Wanted: the hollow motor shaft for a robot joint, turning at 3,000 rpm with up to 1.3 N m. A wire tube of 14.94 mm stands still in its bore, apart from the joint's slow motion.

Zero is the rear face of the front bearing. Ahead of it:
- bearing, 20 mm bore, 0 to 4;
- reducer's cam, bore 19.98, pressed on from 4 to 12, but a seal fills its last 3 mm.

Behind it:
- magnet ring, bore 22.06, glued, 2.5 to 22.5;
- second bearing, 20 mm bore, 24.2 to 28.2;
- brake disc, bore 19.98, pressed on, 28.2 to 33.5;
- code disc, bore 20.04, glued, to 40.8.

Everything needs a stop for its position along the shaft. The magnets run with 0.5 mm of air round them. Five go into each robot, 500 a year.

The torque hardly matters here. At the thinnest place, 20 mm outside and 16 inside, 1.3 N m gives about 1.4 MPa. The press fits load the shaft far more: 0.03 mm under a steel hub some 40 mm across presses on the tube with about 50 MPa, and that makes up to 2 x 50 x 20² / (20² - 16²), or about 280 MPa, at its bore. Normalised C45 yields at about 305, which leaves too little for tolerances, so order the bar quenched and tempered, with 430. Beyond that, fits and straightness decide.

The shaft is 49.8 mm long, from C45. Both ends are 20.01 mm: 0.01 mm tight in the bearings, 0.03 in cam and brake disc. They are turned with stock and then ground in line, because the bearings' common axis sets the magnets' air gap.

Between them the shaft is 22 mm thick. Its two ends are the shoulders for the bearings, and the magnet ring slides over it with 0.03 mm all round for adhesive. A collar, 24 mm across and 1 mm wide, stops the ring 22.5 mm behind zero. Cam and brake disc stop on the bearings, so they need no shoulders of their own.

The 16 mm bore clears the wire tube by 0.53 mm all round. Small lead-ins at both ends start the pressed parts straight.

The part in CadQuery (millimetres):

```python
"""Motor shaft 60. The brief's zero, the rear face of the front bearing, is z = -30 here; ahead is +z."""

import cadquery as cq

TIGHT = 0.005  # on the radius of a bearing's seat on its shaft

# The joint module's axis is z; the output face is z = 0 and the board lies toward -z.
cross = 10  # width of the crossed-roller bearing
gear = 15  # length of the strain-wave set
stator_len = 24
shaft_r = 10
tube_r = 7.5
brake = 9
WAVE_H = 0.8
SEAL_W = 3

hollow_r = tube_r + 0.5
z_plate = -cross - gear
z_nose = z_plate + 7 - SEAL_W
z_flange = z_plate - 2
z_seat = z_flange - 3
z_stator = z_seat - 0.5 - stator_len
z_rotor = z_stator + 2
z_wall = z_stator - 0.5
z_float = z_wall + WAVE_H
z_back = z_wall - 5
z_brake = z_back - brake
z_tail = z_brake - 1.8

# The rotor stops on a collar, the bearings on the shoulders, and the hubs outside them on the bearings.
seat, land = shaft_r + TIGHT, shaft_r + 1
lead_in = 0.3  # 45 degrees, at both ends

profile = [
    (hollow_r, z_nose),
    (seat - lead_in, z_nose),
    (seat, z_nose - lead_in),
    (seat, z_seat),
    (land, z_seat),
    (land, z_rotor),
    (land + 1, z_rotor),
    (land + 1, z_rotor - 1),
    (land, z_rotor - 1),
    (land, z_float),
    (seat, z_float),
    (seat, z_tail + lead_in),
    (seat - lead_in, z_tail),
    (hollow_r, z_tail),
]

result = cq.Workplane("XZ").polyline(profile).close().revolve(360, (0, 0, 0), (0, 1, 0))
```
